Fitters pull a C20 plug from its outlet by this grip, with up to 60 N, and then dress its cord sharply to any side. From the mouth of the plug's hard shroud, the shroud's box, 33 x 25 mm at its rear, ends at 21 mm; a spigot of 26.6 x 17.6 mm goes on to 25.5 mm with a lip 16 mm wide, 0.8 mm high and 1.8 mm long at the rear of each wide side, and a hard PVC core, 23.2 x 13.8 mm narrowing to 17 x 13 mm, runs on to 45.5 mm. There the cord's 10 mm PVC jacket comes out, which must hold a 133 N pull; the whole plug may be 80 mm long and 40 x 28 mm across, in V-0 material, for 200,000 plugs a year. The core has three pockets for the body to fill, each opposite a blade's crimp and centred at 30 mm: one in the middle of one wide face and two, 13 mm apart, in the other. They are 4 x 6 mm at the floor, which lies 3.5 mm from the core's middle plane.

Soft to the hand, flexible at the cord and bonded to PVC: plasticised PVC of 85 Shore A, V-0, insert moulded over spigot, core and jacket.

It flows behind the two lips. If they alone took the 60 N, they would bear on 2 x 16 x 0.8 mm², or 2.3 MPa; at the cord's 133 N it would be 5 MPa, which has to be tested.

The grip starts at 30.5 x 22.5 mm, inside the shroud's outline, and narrows to a waist of 23.5 x 17.5 mm. A collar of 26.5 x 21 mm stops the fingers, and a ribbed hollow 0.7 mm deep on each wide face gives the thumb a hold.

The tail tapers from 15.5 to 13 mm and ends at 68 mm. Its 1.5 mm slots stand in pairs, by turns above and below and at the sides, and leave two webs 2.5 mm wide, so the tail bends in both planes.

The mould parts in the middle of the narrow sides. All slots open along its pull, and the grip's sides lean 2 degrees.

The model, in CadQuery:

```python
"""C20 body."""

from math import cos, pi, radians, tan
import cadquery as cq

DRAFT = 0.6  # hard mouldings
LEAN = 2  # the PVC mouldings' sides, from the parting
CORD_D = 10
JACKET_L = 27  # the jacket's length in the plug: 4.5 in the hard core, the rest in this body
CORD_STUB = 20  # the cord behind a tail, on which the moulds shut
TAIL_SLOT_W, TAIL_EDGE, PANEL_R = 1.5, 0.8, 1
RECESS_H = 21
C20_PITCH, C20_OFFSET = 13, 8
BLADES = {
    "earth": (0, -C20_OFFSET / 2),
    "line": (-C20_PITCH / 2, C20_OFFSET / 2),
    "neutral": (C20_PITCH / 2, C20_OFFSET / 2),
}
SHROUD_WALL, SHROUD_L = 1.8, 21
SPIGOT_W, SPIGOT_H, SPIGOT_R, SPIGOT_END = 26.6, 17.6, 3.8, 25.5
LIP_W, LIP_H, LIP_L = 16, 0.8, 1.8
INNER = [(25, 23.2, 13.8), (30, 23.2, 13.8), (41, 17, 13), (46, 17, 13)]
INNER_R, INNER_END = 2.5, 45.5
KEY_W, KEY_L, KEY_Z, KEY_FLOOR = 4, 6, 30, 3.5  # pockets opposite each crimp
C20_GRIP = [(20, 30.5, 22.5), (26, 30.5, 22.5), (38.5, 23.5, 17.5), (44.5, 26.5, 21), (46, 26.5, 21), (50, 23, 17.5)]
C20_GRIP_R, C20_COLLAR_END, C20_END, C20_TAIL_D = 3, 48, 68, (15.5, 13)
C20_TAIL_SLOTS, C20_SIDE_SLOTS, TAIL_WEB = [54.5, 63.5], [50, 59], 2.5
C20_PANEL = (20, 5.5, 22.5, 10.8)
THUMB_Z, THUMB_W, THUMB_DEPTH, THUMB_RIB_H, THUMB_RIBS = (30, 38), (16, 11), 0.7, 0.4, 5  # the ribbed hollow behind the panel
C20_JACKET = C20_END - JACKET_L
PIN_GATE_D, PVC_GATE_D, SCAR_H = 1.6, 3, 0.15
SHROUD_GATE = cq.Plane.named("XY", (0, (SPIGOT_H + LIP_H - SHROUD_WALL) / 2, SPIGOT_END))
INNER_GATE = cq.Plane.named("YZ", (INNER[1][1] / 2, 0, SPIGOT_END + 2.5))


def along(z0, z1, d):
    """A round length on the axis."""
    return cq.Workplane("XY", origin=(0, 0, z0)).circle(d / 2).extrude(z1 - z0)


def scar(gate, d=PIN_GATE_D):
    return cq.Workplane(gate).workplane(offset=-SCAR_H).circle(1.2 * d / 2).extrude(2 * SCAR_H)


def rounded(width, height, r):
    return cq.Sketch().rect(width, height).vertices().fillet(r)


def grip_size(rows, z):
    """Half the width and height of a grip at z."""
    a, b = next((a, b) for a, b in zip(rows, rows[1:]) if z <= b[0])
    blend = (1 - cos(pi * (z - a[0]) / (b[0] - a[0]))) / 2
    return [(a[k] + (b[k] - a[k]) * blend) / 2 for k in (1, 2)]


def grip(rows, r, z0, z1):
    """A grip from z0 to z1 that flows from row to row; its sides and rear end lean in from the parting."""
    lean = tan(radians(LEAN))
    sections = []
    for z in range(rows[0][0], rows[-1][0] + 1):
        x, y = grip_size(rows, z)
        top = x - y * lean
        points = [(x, 0, z), (top, y, z), (-top, y, z), (-x, 0, z), (-top, -y, z), (top, -y, z)]
        row = cq.Wire.makePolygon([cq.Vector(*p) for p in points], close=True)
        sections.append(row.fillet2D(r, [v for v in row.Vertices() if abs(v.Y) > 1]))
    y = rows[0][1]
    side = (
        cq.Workplane("YZ", origin=(-y, 0, 0))
        .polyline([(-y, z0), (y, z0), (y, z1 - y * lean), (0, z1), (-y, z1 - y * lean)])
        .close()
        .extrude(2 * y)
    )
    return cq.Workplane(obj=cq.Solid.makeLoft(sections)).intersect(side)


def tail(z0, z1, diameters):
    """The tapered strain relief behind a collar."""
    root, end = (d / 2 for d in diameters)
    side = (
        cq.Sketch()
        .polygon([(0, z0 - 1), (root, z0 - 1), (end, z1 - TAIL_EDGE / 2), (CORD_D / 2, z1), (0, z1), (0, z0 - 1)])
        .vertices(">>X[-2]")
        .fillet(TAIL_EDGE)
    )
    return cq.Workplane("XZ").placeSketch(side).revolve(360, (0, 0, 0), (0, 1, 0))


def tail_slot(z, start):
    """A slot across a tail that opens toward +y, with its round end at y = start."""
    end, mouth = TAIL_SLOT_W / 2, TAIL_SLOT_W / 2 + CORD_D * tan(radians(LEAN / 2))
    side = (
        cq.Sketch()
        .polygon([(0, -end), (CORD_D, -mouth), (CORD_D, mouth), (0, end), (0, -end)])
        .vertices("<X")
        .fillet(0.8 * end)
    )
    return cq.Workplane("YZ", origin=(-CORD_D, start, z)).placeSketch(side).extrude(2 * CORD_D)


def side_slot(x, z):
    """A slot through a tail along y that widens both ways from the parting."""
    flare = 2 * CORD_D * tan(radians(LEAN / 2))
    return (
        cq.Workplane("XZ", origin=(x, CORD_D, z))
        .slot2D(CORD_D + flare, TAIL_SLOT_W + flare)
        .workplane(offset=CORD_D)
        .slot2D(CORD_D, TAIL_SLOT_W)
        .workplane(offset=CORD_D)
        .slot2D(CORD_D + flare, TAIL_SLOT_W + flare)
        .loft(ruled=True)
    )


def panel(width, length, front, floor):
    """The shallow rating panel on a wide face of a grip."""
    return (
        cq.Workplane("XY", origin=(0, floor, front + length / 2))
        .box(width, 1, length, centered=(True, False, True))
        .edges("|Y")
        .fillet(PANEL_R)
    )


def spigot():
    """The shroud's spigot with two lips that the body locks round."""
    lips = cq.Workplane("XY", origin=(0, 0, SPIGOT_END - LIP_L / 2)).box(LIP_W, SPIGOT_H + 2 * LIP_H, LIP_L)
    return (
        cq.Workplane("XY", origin=(0, 0, SHROUD_L))
        .placeSketch(rounded(SPIGOT_W, SPIGOT_H, SPIGOT_R))
        .extrude(SPIGOT_END - SHROUD_L, taper=DRAFT)
        .union(lips)
    )


def inner_outside():
    inner = grip(INNER, INNER_R, SPIGOT_END, INNER_END)
    depth = SPIGOT_H / 2
    flare = depth * tan(radians(LEAN))
    floor = rounded(KEY_W, KEY_L, 1)
    mouth = rounded(KEY_W + 2 * flare, KEY_L + 2 * flare, 1 + flare).moved(cq.Location((0, 0, depth)))
    for x, y in BLADES.values():  # pockets even out the wall and key the body
        way = -1 if y > 0 else 1
        plane = cq.Plane((x, way * KEY_FLOOR, KEY_Z), (1, 0, 0), (0, way, 0))
        inner = inner.cut(cq.Workplane(plane).placeSketch(floor, mouth).loft())
    return inner


def c20_insert():
    """All that the C20 body flows round; the shroud's box, which it only abuts, is left out."""
    return (
        spigot()
        .union(inner_outside())
        .union(scar(SHROUD_GATE))
        .union(scar(INNER_GATE, PVC_GATE_D))
        .union(along(C20_JACKET, C20_END + CORD_STUB, CORD_D))
    )


def thumb_hollow():
    """The ribbed hollow that runs down into the waist, on a wide face."""
    (front, rear), steps = THUMB_Z, 2 * THUMB_RIBS
    levels = [front + (rear - front) * k / steps for k in range(steps + 1)]
    floor = [(grip_size(C20_GRIP, z)[1] - THUMB_DEPTH + THUMB_RIB_H * (k % 2), z) for k, z in enumerate(levels)]
    plan = (
        cq.Workplane("XZ")
        .polyline([(-THUMB_W[0] / 2, front), (THUMB_W[0] / 2, front), (THUMB_W[1] / 2, rear), (-THUMB_W[1] / 2, rear)])
        .close()
        .extrude(-RECESS_H)
        .edges("|Y")
        .fillet(PANEL_R)
    )
    return (
        cq.Workplane("YZ", origin=(-THUMB_W[0], 0, 0))
        .polyline([(RECESS_H, front), (RECESS_H, rear), *reversed(floor)])
        .close()
        .extrude(2 * THUMB_W[0])
        .intersect(plan)
    )


def c20_outside():
    """Grip and tail; the tail's slots stand in crossed pairs."""
    body = grip(C20_GRIP, C20_GRIP_R, SHROUD_L, C20_COLLAR_END).union(tail(C20_COLLAR_END, C20_END, C20_TAIL_D))
    hollows = [panel(*C20_PANEL), thumb_hollow()] + [tail_slot(z, TAIL_WEB / 2) for z in C20_TAIL_SLOTS]
    for hollow in hollows:
        body = body.cut(hollow).cut(hollow.mirror("XZ"))
    for z in C20_SIDE_SLOTS:
        for side in (-1, 1):
            body = body.cut(side_slot(side * (CORD_D + TAIL_WEB) / 2, z))
    return body


result = c20_outside().cut(c20_insert())
```
